A bare exhaust pipe, 304.8 mm outside and at about 400 °C, leaves a generator's enclosure through a 374.8 mm hole in a 2.3 mm aluminium wall. The gap has to be closed against rain and the pipe borne there with about 0.37 kN, while it slides up to 16 mm lengthwise as it heats. Four 5 mm pilot holes for 6.3 mm tapping screws lie 195 mm to each side of the pipe's centre and 150 mm above and below it, on 100 enclosures a year.

Aluminium would soften against a pipe at 400 °C, so a steel plate touches the pipe instead and keeps the wall 35 mm away from it.

It is 3.04 mm mild steel, 440 square, which covers the wall's hole with over 32 mm to spare on each side and takes the four screws through 7.5 mm holes. The pipe's hole is 308.8 mm, 4 larger than the pipe, and its centre is 2 mm high. The pipe therefore rests on the lower edge at its proper level, with all the play above it, and is free to slide. A clamped collar would push its growth into the thin wall.

The plate is flat, so one laser cut makes it, followed by heat-resisting paint. The narrow gap over the pipe still lets in a little driven rain, so that need is missed. To meet it, a steel rim 40 mm long must be welded round the hole on the plate's outer face, and a cap clamped to the pipe must lap 30 mm over the rim. The pipe grows outward, so 30 - 16 = 14 mm of lap is left when it is hot, and nothing pushes on the wall.

CAD program (OpenSCAD, mm):

```openscad
// Thimble plate. z counts from the floor, and the pipe's centre line is at x = 0, z = 2400.
// +y points into the enclosure; the wall's outer face lies on y = 2.28.

$fn = 240;

SKIN = 2.28;  // aluminium panels
SHEET = 3.04;
TAPPING_CLEAR = 7.5;
SIDES = [-1, 1];
TAIL_Z = 2400;
TAIL_D = 304.8;
THIMBLE_PLAY = 4;
THIMBLE = 440;  // plate that carries the exhaust pipe on the wall
THIMBLE_SCREWS = [for (a = SIDES, b = SIDES) [a * 195, SKIN - SHEET, TAIL_Z + b * 150]];

// Holes along y through all that lies within reach of each point.
module drill(points, diameter, reach = 10) {
    for (p = points)
        translate(p)
            rotate([90, 0, 0])
                cylinder(d = diameter, h = 2 * reach, center = true);
}

module plate() {
    difference() {
        translate([-THIMBLE / 2, SKIN - SHEET, TAIL_Z - THIMBLE / 2])
            cube([THIMBLE, SHEET, THIMBLE]);
        drill([[0, 0, TAIL_Z + THIMBLE_PLAY / 2]], TAIL_D + THIMBLE_PLAY);
        drill(THIMBLE_SCREWS, TAPPING_CLEAR);
    }
}

plate();
```
